Your part tells the control that an indexing cam is in its dwell. It sits on the plain 14 mm end of the camshaft and passes an inductive switch.

The switch is an M12 with a 4 mm range. It looks at the shaft axis from 28 mm away, and its centre line is 7 mm from the shaft's end. Around the shaft end is a round chamber, 58 mm across and 25 mm deep.

The cam turns at 56 rpm and dwells for 210° in each turn. After the switch makes, the cam needs 20 to 47° to stop. It must come to rest with the switch still made and at least 100° of dwell left. The shaft has no key here, and the angle is set at assembly. Nothing loads the part but its own turning. Two a year.

An inductive switch has its full range on plain steel, so the flag is C45, milled from a 10 mm thickness and blackened.

The lobe spans 100° and is centred on the dwell. The switch then makes 55° into the 210°, and the cam stops between 75° and 102°. That leaves at least 108° of dwell, and 53° of lobe still to pass.

Its radius is 26 mm: 2 mm from the switch, half the range, and 3 mm from the chamber wall. Elsewhere the hub has a 15 mm radius, 13 mm from the switch and well out of range. Straight flanks run from the lobe's corners as tangents to the hub.

The bore is reamed to 14 mm. One M5 set screw, opposite the lobe, holds the flag at any angle, so it can be turned on the shaft until it sits mid-dwell. The hub wall gives that screw 8 mm of thread.

CAD program (build123d, mm):

```python
"""Dwell flag."""

import math
from collections import namedtuple
from functools import cache
from typing import NamedTuple
from build123d import *

UP = (0, 0, 1)
FRONT = (0, -1, 0)
PITCH = {3: 0.5, 4: 0.7, 5: 0.8, 6: 1, 8: 1.25, 10: 1.5, 12: 1.75}  # ISO 261
CLEARANCE = {3: 3.4, 4: 4.5, 5: 5.5, 6: 6.6, 8: 9}  # ISO 273
COUNTERBORE = {3: 6.5, 4: 8, 5: 10, 6: 11, 8: 15}  # DIN 974
FLAT_HEAD = 2.24  # ISO 10642: head over shank
DIAMOND_PINS = {6: (8, 9, 8), 8: (10, 10, 10)}  # for each hole: the shank's diameter and length, and the head's length


class Screws(NamedTuple):
    """A set of like screws or dowels. The points lie where the two pieces meet, out is the way to the heads, and grip is the length under a head."""

    head: str
    m: float
    length: float
    grip: float
    frame: Location
    points: list
    out: tuple
    diamond: bool = False  # the last of these dowels is a diamond pin

    @property
    def piece(self):
        return f"Dowel {self.m}x{self.length}" if self.head == "dowel" else f"{self.head.title()} screw M{self.m}x{self.length}"

    def seen_from(self, frame):
        """The points and the way out, in another frame."""
        change = frame.inverse() * self.frame
        return [point(change, p) for p in self.points], direction(change, self.out)


def point(frame, p):
    return (frame * Pos(*p)).position


def direction(frame, way):
    return point(frame, way) - frame.position


def facing(origin, normal, x_dir=None):
    """A place whose z axis is the normal."""
    return Plane(origin=origin, x_dir=x_dir, z_dir=normal).location


def span(sizes):
    return sizes[1] - sizes[0]


def middle(sizes):
    return (sizes[0] + sizes[1]) / 2


def polar(radius, angle, z=0):
    return (radius * math.cos(math.radians(angle)), radius * math.sin(math.radians(angle)), z)


HEIGHT = 800
WORKTOP_T = 6.35
APRON_H = 125
BASE_T = 12.7
TABLE = Pos(Z=HEIGHT)  # on the worktop
DECK = TABLE * Pos(Z=-WORKTOP_T - APRON_H)  # on the base plate
UNDERSIDE = DECK * Pos(Z=-BASE_T)  # on the frame
TUBE = 35
TUBE_WALL = 3
SLEEVE_HOLE = 14.5
DIAL_Y = 340
HANG = 141
INDEXER = UNDERSIDE * Pos(0, DIAL_Y, -HANG)  # on the carrier, under the dial's axis
CENTRES, CAM_Z = 90, 52
CAM = INDEXER * Pos(0, CENTRES, CAM_Z) * Rot(Y=90)  # z along the camshaft, to the right
CAMSHAFT_END_D = 14
FLAG_Z, FLAG_HUB, FLAG_R, FLAG_LOBE = (103, 113), 15, 26, 100
Cut = namedtuple("Cut", "how d depth")  # how: drill, flat, sink, tap, ream or bore; depth from the mouth
Drilling = namedtuple("Drilling", "cuts through lead pitch", defaults=(False, 0, None))


def plain(d, depth):
    return Drilling((Cut("drill", d, depth),), True)


def tapped(m, depth, through=False, pitch=None):
    pitch = pitch or PITCH[m]
    core = round(m - pitch + 0.01, 1)
    return Drilling((Cut("tap", m, depth), Cut("drill", core, depth if through else round(depth + 3 * pitch, 1))), through, 0, pitch)


def reamed(d, depth, through=False):
    return Drilling((Cut("ream", d, depth), Cut("drill", d - (0.5 if d > 13 else 0.2 if through else 0.1), depth if through else depth + 1)), through, 0.3)


@cache
def hole_shape(drilling):
    first = drilling.cuts[0]
    outline, reached = [(0, 0), (first.d / 2 + drilling.lead, 0)], drilling.lead
    for cut in drilling.cuts:
        if cut.how == "sink":
            reached = cut.depth
        elif cut.depth > reached:
            outline += [(cut.d / 2, -reached), (cut.d / 2, -cut.depth)]
            reached = cut.depth
    with BuildPart() as hole:
        turned(list(dict.fromkeys(outline + [(0, -reached)])))
    return hole.part


class HoleTable:
    """Puts the holes into a piece that stands in the given frame, and lists them as its drawing does."""

    def __init__(self, builder, frame=Location()):
        self.builder, self.frame, self.blank, self.rows = builder, frame, builder.part, []

    def add(self, drilling, mouths, normal):
        shape = hole_shape(drilling)
        with Locations(*(facing(mouth, normal) for mouth in mouths)):
            add(shape, mode=Mode.SUBTRACT)
        self.rows += [(drilling, Vector(mouth), Vector(normal)) for mouth in mouths]

    def clear(self, screws, t, only=slice(None)):
        """The holes that these screws pass, in a wall t thick."""
        points, out = screws.seen_from(self.frame)
        shank = Cut("drill", CLEARANCE[screws.m], t)
        if screws.head == "dowel":
            drilling = reamed(screws.m, t, True)
        elif screws.head == "flat":
            head = round(FLAT_HEAD * screws.m + 0.1, 1)
            drilling = Drilling((Cut("sink", head, (head - shank.d) / 2), shank), True)
        elif screws.grip < t - 0.01:
            drilling = Drilling((Cut("flat", COUNTERBORE[screws.m], round(t - screws.grip, 2)), shank), True)
        else:
            drilling = Drilling((shank,), True)
        self.add(drilling, [p + out * t for p in points[only]], out)

    def tap(self, screws, t=None, only=slice(None)):
        """The holes that hold these screws or dowels: blind, or through a wall t thick."""
        points, out = screws.seen_from(self.frame)
        inside = screws.length - screws.grip
        if screws.diamond:
            d, shank, _ = DIAMOND_PINS[screws.m]
            self.add(Drilling((Cut("ream", d, shank), Cut("drill", d - 0.2, shank + 1)), lead=0.3), [points.pop()], out)
        if not points:
            return
        if screws.head == "dowel":
            drilling = reamed(screws.m, t or inside + 1, bool(t))
        else:
            drilling = tapped(screws.m, t or math.ceil(inside + 1.5 * PITCH[screws.m]), bool(t))
        self.add(drilling, points[only], out)

    def sleeve(self, bolts, only=slice(None)):
        """Through a tube: wide in the near wall for the sleeve, and to the bolt's size in the far one."""
        points, out = bolts.seen_from(self.frame)
        self.add(Drilling((Cut("drill", SLEEVE_HOLE, TUBE_WALL), Cut("drill", CLEARANCE[bolts.m], TUBE)), True), [p + out * TUBE for p in points[only]], out)

    def behind(self, bolts, t, d=None):
        """The holes of the piece that lies between the joint and the nuts."""
        points, out = bolts.seen_from(self.frame)
        self.add(plain(d or CLEARANCE[bolts.m], t), points, out)

    def set_screws(self, screws, wall, into_bore=True):
        """Tapped holes through a wall, and a little way on into the bore that they meet."""
        points, out = screws.seen_from(self.frame)
        self.add(tapped(screws.m, wall + 2.2) if into_bore else tapped(screws.m, wall, True), [p + out * wall for p in points], out)

    def finished(self, **notes):
        part = self.builder.part
        vars(part).update(blank=self.blank, holes=self.rows, **notes)
        return part


def turned(outline, mode=Mode.ADD):
    """Revolves an outline of (radius, z) about z."""
    with BuildSketch(Plane.XZ) as sketch:
        Polygon(*outline, align=None)
    revolve(sketch.sketch, Axis.Z, mode=mode)


FLAG_SET_SCREW = Screws("set", 5, 8, 8, CAM, [(0, -CAMSHAFT_END_D / 2, middle(FLAG_Z))], FRONT)


@cache
def make_dwell_flag():
    """Its lobe faces the switch, toward +y, in the middle of the dwell. z runs along the camshaft from the middle of the cam; the shaft's end is at z = 115."""
    corner, side = (polar(radius, 90 - FLAG_LOBE / 2 - back)[:2] for radius, back in ((FLAG_R, 0), (FLAG_HUB, math.degrees(math.acos(FLAG_HUB / FLAG_R)))))
    mirrored = lambda p: (-p[0], p[1])
    with BuildPart() as flag:
        with BuildSketch(Plane.XY.offset(FLAG_Z[0])):
            with BuildLine():
                Line(side, corner)
                ThreePointArc(corner, (0, FLAG_R), mirrored(corner))
                Line(mirrored(corner), mirrored(side))
                ThreePointArc(mirrored(side), (0, -FLAG_HUB), side)
            make_face()
        extrude(amount=span(FLAG_Z))
        holes = HoleTable(flag, CAM)
        holes.add(reamed(CAMSHAFT_END_D, span(FLAG_Z), True), [(0, 0, FLAG_Z[1])], UP)
        holes.set_screws(FLAG_SET_SCREW, FLAG_HUB - CAMSHAFT_END_D / 2)
    return holes.finished()


result = make_dwell_flag()
```
